- Detent spring that holds a folding handle at both ends of its 168° swing. Two in each tool, so 400,000 a year.
- Datum: the handle's pivot. Distances are "behind" it, along the spring, and "below" it.
- The jaw's eye turns above the spring: a round of 5.9 mm radius, with a flat 5.4 mm below the pivot when the handle is open. When it is folded, a 50° ramp falls from 0.4 mm behind the pivot to the round, which it meets about 0.2 mm ahead of the pivot, and the spring's end must bear on that.
- It is held by two cheeks, 7.8 mm apart inside and 10.2 outside. Their notches have a roof 4.95 mm below the pivot, 16.9 to 18.4 mm behind it, with a wall at 18.4, and a support 5.75 mm below, 12.5 to 15 mm behind.
- Press on the flat with at least 20 N. No set after thousands of swings over the round.
- Wet and salty; light oil.

Between the notch and the eye there is length but little height, so a flat leaf fits better than a coil. It is stamped from stainless 301 spring strip and needs no bend.

The notch sets the thickness at 0.8 mm. The tail is 10 mm wide, to sit in both cheeks, and ends against the wall. From 13.2 mm behind the pivot the leaf narrows to 7.4 mm, so that it moves between the cheeks. Over the last 6 mm it tapers to 5 mm, as the bending moment falls toward the tip. It ends level with the pivot, where its end can drop on the ramp.

Unloaded, its top is 4.95 mm below the pivot. The flat bends it by 0.45 mm. The bent leaf slopes down toward its tip, so it touches only the rear end of the flat, 2.4 mm behind the pivot, and the lever is 10.8 mm. With a second moment of 7.4 × 0.8³ / 12 = 0.316 mm⁴, a clamped root would give 3 × 190,000 × 0.316 × 0.45 / 10.8³ = 64 N. The tail gives, which leaves about 40 to 50 N. The round it touches about 0.6 mm behind the pivot, and is bent there by 0.92 mm. If the root were clamped, the strain would be 1.5 × 0.8 × 0.92 / 12.6² = 0.70 percent. The tail gives a little, so it is lower, at about 0.6, and the strip springs back from about 0.7.

CAD program (CadQuery, mm):

```python
"""Handle spring. x = 0 is level with the pivot, and the tail lies toward -x.
z = 0 is the face toward the eye, 4.95 below the pivot; z points away from the pivot."""

import cadquery as cq


def both_halves(half):
    return half + [(x, -y, *r) for x, y, *r in reversed(half)]


LEAF_T = 0.8
LEAF_ROOT = -13.2
LEAF_TAIL = -18.4
LEAF = both_halves([(LEAF_TAIL, 5, 0.4), (LEAF_ROOT, 5, 0.2), (LEAF_ROOT, 3.7, 1), (-6, 3.7, 5), (0, 2.5, 0.4)])


leaf = cq.Workplane("XY").polyline([c[:2] for c in LEAF]).close().extrude(LEAF_T)
for x, y, radius in LEAF:
    corner = cq.selectors.NearestToPointSelector((x, y, LEAF_T / 2))
    leaf = leaf.edges("|Z").edges(corner).fillet(radius)

result = leaf
```
